Depots want to bolt a signal lamp or a small sign, up to 5 kg, above the conveyor's side wall at the drive. Design the post for it.

It stands on the wall's top flange, which is 41 wide and ends in a lip that hangs down 22 on the outside; both are 2.5 mm sheet. A rib under the flange supports that spot. Fittings come with M10 bolts at heights we don't know in advance, up to about 400 above the flange; within 20 of the wanted height is near enough. Nothing may reach inward over the belt. Allow for someone pulling sideways at the top with 100 N. It is indoors, and we build 300 conveyors a year with one post each.

Unknown fittings call for a row of slots rather than a few holes. The post is a folded channel, 41 x 41 in 2.5 mm S235, 500 high. Its web has nine upright slots for M10, 50 apart, each with 16 of travel. The open side leaves room for a spanner on the nuts.

The width equals the wall's flange, so the post does not reach in over the belt. Its outer side runs on 22 below the foot and laps the outside of the wall's lip. That gives the weld an upright seam as well as the one on the flange.

With 100 N at the top, the foot bends at 100 x 500 / 1,970 = 25 MPa, so the wall's own 2.5 mm sheet is thick enough.

CAD program (build123d, mm):

```python
"""Panel strut. Slotted channel that stands on the far drive wall; its outer flange runs on down the wall's lip."""

from build123d import *

CLEAR = {4: 4.5, 5: 5.5, 6: 6.6, 8: 9, 10: 11, 12: 13.5, 16: 17.5}
WALL_T = 2.5
WALL_H = 610
CAP_LIP = 22
STRUT_Z = 1110
STRUT_W = 41
STRUT_PITCH = 50
STRUT_SLOT = 16


def folded(points, t, r=None):
    """Section of a sheet with one face on the line through points and its metal to the left; r is the inner radius."""
    r = r or t
    line = [Vector(*p) for p in points]
    ways = [(b - a).normalized() for a, b in zip(line, line[1:])]
    lefts = [Vector(-w.Y, w.X) for w in ways]
    other = [p + (a + b) * (t / (1 + a.dot(b))) for p, a, b in zip(line, [lefts[0], *lefts], [*lefts, lefts[-1]])]
    with BuildSketch() as section:
        Polygon(*line, *other[::-1], align=None)
        for k in range(1, len(line) - 1):
            turns_left = ways[k - 1].cross(ways[k]).Z > 0
            for corner, radius in ((line[k], r + t * turns_left), (other[k], r + t * (not turns_left))):
                fillet(section.vertices().sort_by_distance(corner)[0], radius)
    return section.sketch


def outline(*points, r=0):
    """A polygon that faces +Z, with corners of radius r."""
    area = sum(a[0] * b[1] - b[0] * a[1] for a, b in zip(points, (*points[1:], points[0])))
    with BuildSketch() as shape:
        Polygon(*(points if area > 0 else points[::-1]), align=None)
        if r:
            fillet(shape.vertices(), r)
    return shape.sketch


def oblong(u0, u1, v0, v1, r=0):
    return outline((u0, v0), (u1, v0), (u1, v1), (u0, v1), r=r)


def holes(points, d, travel=0, angle=0):
    """Round holes, or slots in which a bolt has that travel."""
    with BuildSketch() as pattern:
        with Locations(*points):
            if travel:
                SlotCenterToCenter(travel, d, rotation=angle)
            else:
                Circle(d / 2)
    return pattern.sketch


def side(x):
    """The upright plane along the belt at x; its sketches are in y and z."""
    return Plane.YZ.offset(x)


def across(y):
    """The upright plane across the belt at y; its sketches are in x and z, and it faces -Y."""
    return Plane.XZ.offset(-y)


def flat(z):
    return Plane.XY.offset(z)


half = STRUT_W / 2
with BuildPart() as strut:
    extrude(flat(0) * folded([(half, -half), (half, half), (-half, half), (-half, -half)], WALL_T), STRUT_Z - WALL_H)
    extrude(side(-half) * oblong(-half, half - 3 * WALL_T, -CAP_LIP, 0), WALL_T)
    extrude(across(half) * holes([(0, z) for z in range(STRUT_PITCH, STRUT_Z - WALL_H, STRUT_PITCH)], CLEAR[10], STRUT_SLOT, 90), WALL_T, mode=Mode.SUBTRACT)

result = strut.part
```
